- Needed: 6,000 a year, two in each bracket.
- Job: anchor a cast epoxy bracket to an earthed steel frame, and earth its own metal through the bolt.
- Frame: flat steel with an 11 mm hole, tight against the part's face.
- Bolt: M10, entering 13 to 15 mm, tightened to 32 Nm, about 16 kN.
- Epoxy, measured from that face, with which it is flush: 34 mm high at the face, widening to 40 mm at 14 mm deep. It is 34 mm deep on the part's axis but only 30 mm deep from 11 mm to one side. Sideways, it ends 16 mm from the axis of one of the two inserts; at the other, a slanting face closes in from 20 mm off the axis at the frame to 12 mm at 27 mm deep. At least 4 mm must cover the buried metal.
- Worst pull out of the epoxy: 15 kN, at the bracket's failing load. Assume that the bond has let go.
- Field: 36 kV between this part and live metal in the same casting.
- Casting: liquid epoxy under pressure must stay out of the thread.

A 15 kN pull without help from the bond calls for real shoulders. The part is turned from free-cutting brass bar, with two 15 mm waists between a collar, a 20 mm ring and a 20 mm head. Ring and head each give 137 mm² of square shoulder, so the epoxy bears 15,000 / 275 = 55 MPa in compression. One shoulder would double that.

The ring is knurled against the bolt's torque. Even if all 32 Nm reached it, the shear in the epoxy would be about 13 MPa.

The 24 mm collar takes the clamping force on the frame: 16,000 / 357 mm² = 45 MPa round the 11 mm hole. It leaves 5 mm of epoxy above and below.

At 27 mm long, a square end would come too close to the thinner epoxy at the side. A 9.5 mm radius domes it, which also keeps the field low. The M10 thread is 18 mm deep in a blind hole, with about 3 mm of brass behind the drill point.

The model, in OpenSCAD:

```openscad
// Foot insert. Earthed: it takes a bolt through the switchgear's frame.

$fn = 96;

thread = 10;
pitch = 1.5;
thread_depth = 18;
drill_depth = 22.5;
corners = [  // diameter, depth, radius
    [24, 0, 0], [24, 3, 1],  // collar, flush with the seat
    [15, 3, 1.2], [15, 7, 1.2], [20, 7, 0.8], [20, 12.5, 0.8],  // waist and ring, whose diamond knurl is drawn smooth
    [15, 12.5, 1.2], [15, 16.5, 1.2], [20, 16.5, 0.8], [20, 27, 9.5]  // second waist and domed head
];
chamfer = 0.3;
drill_point = 140;
eps = 0.01;

tap_drill = thread - pitch;
major = thread / 2;
core = tap_drill / 2;
length = corners[len(corners) - 1][1];

function xy(corner) = [corner[0], corner[1]];
function toward(from, to) = (xy(to) - xy(from)) / norm(xy(to) - xy(from));

// Arc of radius r in a square corner p, from the side along u to the side along v.
function arc(p, u, v, r) =
    let (steps = $fn / 4)
    [for (i = [0:steps])
        let (a = 90 * i / steps)
        p + r * (u * (1 - sin(a)) + v * (1 - cos(a)))];

// An outline from its square corners: [x, y, radius], sharp if the radius is 0.
module rounded(points) {
    polygon([
        for (i = [0:len(points) - 1])
            let (p = points[i], r = p[2])
            each r == 0
                ? [xy(p)]
                : arc(xy(p), toward(p, points[i - 1]), toward(p, points[i + 1]), r)
    ]);
}

// Half the outside of an insert.
module insert_profile() {
    rounded([
        [0, 0, 0],
        for (c = corners) [c[0] / 2, -c[1], c[2]],
        [0, -length, 0]
    ]);
}

// Half the tapped hole, with its drill point and its chamfered mouth.
module hole_profile() {
    tip = -drill_depth - core / tan(drill_point / 2);
    polygon([
        [-eps, eps], [-eps, tip], [0, tip],
        [core, -drill_depth], [core, -thread_depth],
        [major, -thread_depth], [major, -chamfer],
        [major + chamfer, 0], [major + chamfer, eps]
    ]);
}

rotate_extrude()
    difference() {
        insert_profile();
        hole_profile();
    }
```
